This is the shell of a toy robot's head, 100,000 a year. Datum: the shell's underside on the swivel axis, y to the rear.

It sits at z = -3 on a 4.3 mm pin that latches at z = 0.3. A lug on +x when the head faces forward, 1.6 mm wide, 3.2 mm out and up to z = -1, must stop the turn at 40 degrees each way.

A wet cell cartridge slides in from the front by hand. It is 22.5 mm wide, y = -15.8 to 10.3, z = 1.5 to 5.8; within x = ±9 its lid rises higher, and behind y = 10.3 it roofs the contacts as far as y = 12.4, from z = 7.9 up. It breathes through its floor. A groove under its rear, 1.7 x 0.6 mm and 7.35 mm long, tells back from front.

Two spring contacts stand behind it at x = ±4.2, y = 11.9. Each straddles 2.6 mm, with hooks 5.6 mm below its saddle. The saddles work at z = 5.85 (+x) and 6.7 (-x), pushed upward by the cell.

Two 2 x 8 mm tapping screws make the eyes, at x = ±15.25, z = 4.9.

The cartridge sets the form: a channel 22.9 mm wide with a 1.5 mm floor, a back wall, and a lip along each side 0.25 mm above the tray. A pointed rib, 0.5 mm high, enters the rear groove and stops a reversed cartridge short of the contacts.

The back wall has a post for each contact. From ledge to top it measures 5.3 mm against the contact's 5.6, so there is 0.3 mm of room to click in. The cell then lifts the hooks against the ledges, which set the height.

Underneath, an 8.8 mm boss has a 4.4 mm bore that widens at z = 0.3 for the latch, and a keyway for the 40 degree stops.

I mould it in ABS, which brine doesn't attack. Openings in the floor let the tool form the lips' undersides, and they pass air along with two 3 x 16 mm vents. Slide pins core the ears, whose holes taper from 1.7 to 1.5 mm for the screws' own threads.

The model, in CadQuery:

```python
"""Holder."""

from math import cos, hypot, radians, sin, tan
import cadquery as cq

DRAFT = 1  # degrees; walls that guide another piece have about half of it
SEAM = 0.3  # radius of broken edges
BORE_D = 4.4
PIN_L = 4
HEAD_LUG_R = 3.2
LUG_W = 1.6
LUG_L = 2
PEG_STEP_H = 0.7
HEAD_BORE_L, BARB_ROOM_D = PIN_L - PEG_STEP_H, 5.8
HEAD_SWING = 40
HEAD_W, HEAD_FRONT, HEAD_REAR, HEAD_H = 25.3, -15.5, 13.5, 7.7
FLOOR_T, HEAD_WALL, HEAD_EDGE, BACK_Y = 1.5, 1.2, 0.35, 10.3
LIP_X, LIP_FRONT, LIP_Z = 9.3, -12.3, 6.05
BOSS_D, BOSS_L = 8.8, 3
EYE_X, EYE_Z = 15.25, 4.9
EAR_D, EAR_L, EAR_Z, EAR_SET = 5.6, 9, 4.8, 0.04
EAR_NOTCH_Z, EAR_NOTCH_L, EAR_WINDOW_L = 6.7, 3, 2.7
PILOT_D = 1.6
VENT, VENT_X = (3, 16), 6.3  # air reaches the cathode through the floor
KEY = (1, 7)
KEY_H = 0.5
KEY_LEAD = 1.5
HEEL_X, HEEL_T, HEEL_L, HEEL_H = 8.5, 1.2, 4, 1.6
PAD_D, PAD_SINK, PADS_AT = 2.2, 0.08, ((11.1, -9.4), (11.1, 11.9))
TRAY_WALL = 1.1
BED_RIB_H = 0.5
CATHODE_T = 0.4
FABRIC_T = 0.5
FABRIC_SQUEEZE = 0.15
ANODE_T = 0.5
BED_Z = FLOOR_T + TRAY_WALL + BED_RIB_H
FABRIC_Z = BED_Z + CATHODE_T
ANODE_Z = FABRIC_Z + FABRIC_T - FABRIC_SQUEEZE
LID_Z = ANODE_Z + ANODE_T
CONTACT_X = 4.2
STRIP_R = 0.4
STRIP_W = 1.8
POST_W, POST_STEP, POCKET = STRIP_W + 2 * STRIP_R, 0.8, (1.2, 1.15)
CLIP_L = 4.8
HOOK_ANGLE = 90
HOOK_PLAY = 0.3  # room over the seat for the hooks to click in; in use the finger lifts them against their ledges
CONTACT_Y = (BACK_Y + HEAD_REAR) / 2
CLIP_Z = 6.7
CONTACT_Z = {-1: CLIP_Z, 1: CLIP_Z - (LID_Z - FABRIC_Z)}  # the one at +x sits lower, and reaches the cathode


def block(x, y, z0, z1, size, taper=0):
    """An upright block from z0 to z1, centred on x, y, that narrows toward z1 by the taper."""
    height = abs(z1 - z0)
    base = cq.Workplane(cq.Plane((x, y, z0), (1, 0, 0), (0, 0, 1 if z1 > z0 else -1))).rect(*size)
    if z1 > z0 and taper >= 0:
        return base.extrude(height, taper=taper)
    narrowing = 2 * height * tan(radians(taper))
    return base.workplane(offset=height).rect(size[0] - narrowing, size[1] - narrowing).loft()


def bar(plane, points, start, end):
    """A polygon on the plane, drawn out along its normal from start to end."""
    return cq.Workplane(plane).workplane(offset=start).polyline(points).close().extrude(end - start)


def mirrored(half):
    """The closed outline of which half gives the right side."""
    return [*half, *[(-u, v) for u, v in reversed(half)]]


def keyway(z, lug_r, swing):
    """The room in which a stop lug swings to each side of the x axis, from z up."""
    r, half = lug_r + 0.15, radians(swing)
    ends = [(r * cos(half) - LUG_W / 2 * sin(half), s * (r * sin(half) + LUG_W / 2 * cos(half))) for s in (-1, 1)]
    return (
        cq.Workplane("XY", origin=(0, 0, z))
        .polyline([ends[0], *[(0, s * LUG_W / 2 / cos(half)) for s in (-1, 1)], ends[1]])
        .threePointArc((hypot(*ends[1]), 0), ends[0])
        .close()
        .extrude(LUG_L + 0.15)
    )


def lip_window(side):
    """The opening in the floor through which a lip's underside is moulded; it also lets air in."""
    wide, rear = HEAD_W / 2 - HEAD_WALL - LIP_X + 0.2, HEAD_REAR - HEAD_WALL
    return block(side * (LIP_X - 0.15 + wide / 2), (LIP_FRONT - 0.15 + rear) / 2, 0, LIP_Z, (wide, rear - LIP_FRONT + 0.15), DRAFT / 2)


def pilot_hole(side):
    """The hole in which an eye screw cuts its thread."""
    r = PILOT_D / 2 + 0.06
    return (
        cq.Workplane("XZ", origin=(side * EYE_X, HEAD_FRONT, EYE_Z))
        .circle(r)
        .workplane(offset=-EAR_L)
        .circle(r - EAR_L * tan(radians(DRAFT * 0.6)))
        .loft()
    )


def ear(side):
    """An ear, notched on top before and behind a bridge; the front notch bares the screw."""
    root, r = HEAD_W / 2 - HEAD_WALL / 2, EAR_D / 2
    body = (
        cq.Workplane("XZ", origin=(0, HEAD_FRONT + EAR_SET, 0))
        .moveTo(side * root, EAR_Z - r)
        .lineTo(side * EYE_X, EAR_Z - r)
        .threePointArc((side * (EYE_X + r), EAR_Z), (side * EYE_X, EAR_Z + r))
        .lineTo(side * root, EAR_Z + r)
        .close()
        .extrude(2 * EAR_SET - EAR_L)
        .faces("|Y")
        .edges("not |Z")
        .fillet(SEAM)
    )
    for y in (HEAD_FRONT, HEAD_FRONT + EAR_L):
        body = body.cut(block(side * (EYE_X + EAR_D / 4), y, EAR_NOTCH_Z, HEAD_H, (EAR_D, 2 * EAR_NOTCH_L), -10))
    return body.cut(ear_window(side))


def ear_window(side):
    return block(side * EYE_X, HEAD_FRONT, EYE_Z + PILOT_D / 4, HEAD_H, (PILOT_D, 2 * EAR_WINDOW_L), -10)


def ledge_z(side):
    """Where the post starts to round in; the ledge that the contact's hooks catch on lies STRIP_R lower."""
    return CONTACT_Z[side] - STRIP_R - CLIP_L


def seat_z(side):
    """The top of the post, which stops the contact as it is pushed on."""
    return CONTACT_Z[side] - HOOK_PLAY


def clip_pockets(side):
    """The two pockets for a contact's legs, and the post between them with its lead-in and its ledges."""
    seat, ledge, post = seat_z(side), ledge_z(side), POST_W / 2
    lead_in = [(post - POST_STEP, HEAD_H + 1), (post - POST_STEP, seat), (post - 0.08, seat - 1.6)]
    hook = [(post - 0.02 - STRIP_R * (1 - cos(radians(a))), ledge - STRIP_R * sin(radians(a))) for a in (0, HOOK_ANGLE / 2, HOOK_ANGLE)]
    foot = [(post - POST_STEP, hook[-1][1]), (post - POST_STEP, -1), (post + POCKET[0], -1)]
    outline = [*lead_in, *hook, *foot, (post + POCKET[0], ledge), (post + POCKET[0] + 0.08, HEAD_H + 1)]
    ends = mirrored([(POCKET[1] / 2, -1), (POCKET[1] / 2, ledge), (POCKET[1] / 2 + 0.075, HEAD_H + 1)])
    pockets = [
        bar("XZ", [(side * CONTACT_X + s * u, v) for u, v in outline], -HEAD_REAR, -BACK_Y).intersect(
            bar("YZ", [(CONTACT_Y + u, v) for u, v in ends], -HEAD_W, HEAD_W)
        )
        for s in (-1, 1)
    ]
    return pockets[0].union(pockets[1])


def is_outer_edge(edge):
    """Whether an edge lies on the underside, on the top or at an upright corner of the head."""
    c = edge.Center()
    corner = abs(c.x) > HEAD_W / 2 - 0.1 and abs(c.z - EYE_Z) > 0.1
    return c.z < 0.001 or c.z > HEAD_H - 0.001 or corner


def make_holder():
    length, middle, inside = HEAD_REAR - HEAD_FRONT, (HEAD_REAR + HEAD_FRONT) / 2, HEAD_W - 2 * HEAD_WALL
    body = block(0, middle, EYE_Z, 0, (HEAD_W, length), DRAFT * 0.6)
    body = body.union(block(0, middle, EYE_Z, HEAD_H, (HEAD_W, length), DRAFT * 0.6))
    # The channel for the cartridge: full width in front, between the lips behind
    front = LIP_FRONT - HEAD_FRONT + 1
    body = body.cut(block(0, LIP_FRONT - front / 2 - 0.06, FLOOR_T, HEAD_H + 1, (inside, front), -DRAFT / 2))
    body = body.cut(block(0, (HEAD_FRONT + BACK_Y) / 2, FLOOR_T, HEAD_H + 1, (2 * LIP_X - 0.1, BACK_Y - HEAD_FRONT), -DRAFT / 2))
    body = body.edges().filter(is_outer_edge).fillet(HEAD_EDGE)
    for s in (-1, 1):
        vent = (
            cq.Workplane(origin=(s * VENT_X, 0, 0))
            .box(*VENT, FLOOR_T, centered=(True, True, False))
            .edges("|Z")
            .fillet(1)
        )
        pads = (
            cq.Workplane(origin=(0, 0, HEAD_H))
            .pushPoints([(s * x, y) for x, y in PADS_AT])
            .circle(PAD_D / 2)
            .extrude(-PAD_SINK)
        )
        body = (
            body.union(ear(s))
            .cut(pilot_hole(s))
            .cut(lip_window(s))
            .cut(vent)
            .union(block(s * HEEL_X, HEAD_REAR - SEAM - HEEL_L / 2, 0, -HEEL_H, (HEEL_T, HEEL_L), 3 * DRAFT))
            .cut(clip_pockets(s))
            .cut(block(s * CONTACT_X, CONTACT_Y, seat_z(s), HEAD_H + 1, (POST_W + 2 * POCKET[0] + SEAM, HEAD_REAR - BACK_Y + 1)))
            .cut(pads)
        )
    nose = BACK_Y - KEY[1]
    body = body.union(
        bar("XY", mirrored([(KEY[0] / 5, nose), (KEY[0] / 2, nose + KEY_LEAD), (KEY[0] / 2, BACK_Y + 0.1)]), FLOOR_T, FLOOR_T + KEY_H)
    )
    # The boss takes the pivot's pin, whose barb catches under the cartridge and whose lug ends the swing
    boss = (
        cq.Workplane("XY")
        .circle(BOSS_D / 2)
        .workplane(offset=-BOSS_L)
        .circle(BOSS_D / 2 - BOSS_L * tan(radians(DRAFT)))
        .loft()
        .faces("<Z")
        .edges()
        .fillet(SEAM)
    )
    return (
        body.union(boss)
        .copyWorkplane(cq.Workplane("XY", origin=(0, 0, FLOOR_T)))
        .pushPoints([(0, 0)])
        .cboreHole(BORE_D, BARB_ROOM_D, FLOOR_T + BOSS_L - HEAD_BORE_L)
        .faces("<Z")
        .edges(cq.selectors.RadiusNthSelector(0))
        .chamfer(SEAM)
        .cut(keyway(-BOSS_L, HEAD_LUG_R, HEAD_SWING))
    )


result = make_holder()
```
